A flat bar, 12 mm wide and 6 mm thick, closes an open hook over a polished 20 mm steel tube that runs square to it. This pad sits under the bar and bears on the tube. Taking the bar's underside as datum, the top of the tube lies 4.5 mm below it when shut. The hook's top face lies 2 mm below it, with an opening 26 mm wide centred on the tube. The hook is 20 mm long along the tube, centred under the bar. The bar swings open sideways about a pin 17 mm from the tube's axis, and the pad must swing out with it. Clamped, the pad presses with 780 N. Eased, the tube slides under it by hand and drags it along, and may slope by up to 4 degrees. Thirty are needed a year, for indoor use.

The pad has to slide on polished steel, stay under its bar and tolerate a sloping tube. PA12 slides dry, and powder printing makes thirty small shapes without a mould.

Two cheeks, 1.2 mm thick and 3 mm high, straddle the bar with 0.1 mm a side for glue. They take the tube's drag, so it doesn't rest on the glue alone.

The underside bears on a land 6 mm long, 4.5 mm below the bar, and falls away by 5 degrees at both ends. That exceeds the 4 degree slope, so a sloping tube rides on the blunt corner of the land and stays clear of the pad's sharp ends. Across the tube the pad is 10 mm wide, well inside the 26 mm opening. As it swings out, its near face passes 12 mm from the pin's axis and the hook's corner stands 10.8 mm from it, so it clears by 1.2 mm.

A flat land on a round tube touches along a narrow strip. At 780 N it may take a slight set, and a deeper one at the land's corner when the tube slopes, which needs a test.

CAD program (CadQuery, mm):

```python
"""Keeper pad. Nylon shoe under the keeper (the bar), whose underside lies at z = 0; a cheek on each side takes the drag of the boom (the tube)."""

import math
import cadquery as cq

BOOM_D = 20
HOOK_TOP = 12.5
BOND_LINE = 0.1
LAND, FLARE = 6, 5  # the pad bears on a land and falls away from it, so the boom may slope by 4 degrees
KEEPER_W = 12
KEEPER_T = 6
SHOULDER_L = 8
PAD_L, CHEEK_T, CHEEK_H = 10, 1.2, 3
KEEPER_Z = HOOK_TOP + SHOULDER_L - KEEPER_T  # height of the keeper's underside above the boom's axis, 2 clear of the hook's top


def tan(degrees):
    return math.tan(math.radians(degrees))


inside, drop = KEEPER_W / 2 + BOND_LINE, KEEPER_Z - BOOM_D / 2
w = inside + CHEEK_T
edge = drop - (w - LAND / 2) * tan(FLARE)

result = (
    cq.Workplane("YZ")
    .polyline([
        (-w, CHEEK_H), (-w, -edge), (-LAND / 2, -drop), (LAND / 2, -drop), (w, -edge), (w, CHEEK_H),
        (inside, CHEEK_H), (inside, 0), (-inside, 0), (-inside, CHEEK_H),
    ])
    .close()
    .extrude(PAD_L / 2, both=True)
)
```
